This is the upper half of the housing in a crusher's rotating head. Measure x and y from the tool's axis, and z from the front plate's rear face.

- It joins the front plate at z = 0 and the rear flange at z = 97. A lower half meets it at y = 0.
- Inside, keep clear the front plate's 20 mm service holes, on a 135 mm radius.
- Outside, 24 mm washers sit on the rear flange at x = ±171, from y = 27.5 up. Leave them room beside a 5 mm weld.
- Two 32 mm oil stems come out at the top, at x = -19, z = 29 and x = 19, z = 59. A spanner must reach them.
- A 116 × 84 mm plate under that opening takes four M6 screws, 100 mm apart in x and 68 mm in z, centred on z = 46.
- A valve block, 66 mm high and 56 mm long, stands out through the +x side, centred on y = 0, z = 40.8.
- Load: 3 kN m bending, 1 kN m torque, knocks from rubble.
- 150 a year.

The side wall has to pass between the service holes, which reach x = 145, and the washers. An 8 mm wall from 147 to 155 mm at the seam does it. Bending gives under 10 MPa in so large a closed section, so the 8 mm is there for knocks and sound welds.

I cut it from S355 plate by laser and fold it four times, with an 18 mm inside radius. That needs no tooling. The sides lean in by 6°, so the square-cut edges of the two halves touch on the inside and open outwards, which starts the weld's groove.

The top window is 84 × 72 mm, large enough for both stems and a spanner, with four 6.6 mm holes round it. The valve block lies across the seam, so this half gets only a notch, 61 mm long and about 35 mm high. That leaves about 2.5 mm round the block.

The part in CadQuery (millimetres):

```python
"""Head shell."""

import math
import cadquery as cq

CLEAR = {6: 6.6, 8: 9, 10: 11, 12: 13.5}
SHELL_L, SHELL_T, SHELL_BEND, SHELL_HALF, SHELL_TOP, SHELL_FLAT, SHELL_LEAN = 97, 8, 18, 155, 208, 83, 6
SHELL_WINDOW, SHELL_WINDOW_R, SHELL_WINDOW_Z, SHELL_HOLES = (84, 72), 12, 46, (100, 68)
MOTOR_SHIM = 0.8
RELIEF = (66, 48, 56)
RELIEF_Z = 40
SIDE_WINDOW, SIDE_WINDOW_R = (RELIEF[0] + 5, RELIEF[2] + 5), 4  # the relief block stands out through the housing's side


def turned(point, degrees):
    """A point of the plane, turned about the origin."""
    c, s = math.cos(math.radians(degrees)), math.sin(math.radians(degrees))
    return (point[0] * c - point[1] * s, point[0] * s + point[1] * c)


UP = (0, 0, 1)


def both_sides(corners):
    """The corners of a right half, followed by their mirror images."""
    return [*corners, *[(-x, *rest) for x, *rest in reversed(corners)]]


def shell_corners(inset=0.0):
    """The upper right quarter of the housing's section, from the seam up; the halves meet on their inner edges."""
    lean, radius = math.radians(SHELL_LEAN), SHELL_BEND + SHELL_T - inset
    side, slope, top = SHELL_HALF - inset / math.cos(lean), SHELL_TOP + SHELL_FLAT - inset * math.sqrt(2), SHELL_TOP - inset
    edge, knee = (SHELL_T - inset) * math.sin(lean), (slope - side) / (1 - math.tan(lean))
    return [(side - edge * math.tan(lean), edge), (slope - knee, knee, radius), (slope - top, top, radius)]


def channel(outer, inner, length):
    """Half a housing, bent from plate: outer and inner are the corners of its right side, from the free edge up."""
    corners = [*both_sides(outer), *reversed(both_sides(inner))]
    half = cq.Workplane("XY").polyline([corner[:2] for corner in corners]).close().extrude(length)
    for x, y, *radius in corners:
        if radius:
            bend = cq.selectors.NearestToPointSelector((x, y, length / 2))
            half = half.edges("|Z").edges(bend).fillet(radius[0])
    return half


def shell_half(side):
    """Half the head's housing, notched for the relief block at +x or, if side is -1, at -x."""
    (x, y), *_ = shell_corners()
    plane = cq.Plane(
        origin=(side * x, y, RELIEF_Z + MOTOR_SHIM),
        xDir=UP,
        normal=(*turned((side, 0), side * SHELL_LEAN), 0),
    )
    window = cq.Sketch().rect(SIDE_WINDOW[1], SIDE_WINDOW[0]).vertices().fillet(SIDE_WINDOW_R)
    notch = cq.Workplane(plane).placeSketch(window).extrude(2 * SHELL_T, both=True)
    return channel(shell_corners(), shell_corners(SHELL_T), SHELL_L).cut(notch)


top = cq.Plane(origin=(0, SHELL_TOP, SHELL_WINDOW_Z), xDir=(1, 0, 0), normal=(0, 1, 0))
window = cq.Sketch().rect(*SHELL_WINDOW).vertices().fillet(SHELL_WINDOW_R)

result = (
    shell_half(1)
    .cut(cq.Workplane(top).placeSketch(window).extrude(-SHELL_T))
    .cut(cq.Workplane(top).rarray(*SHELL_HOLES, 2, 2).circle(CLEAR[6] / 2).extrude(-SHELL_T))
)
```
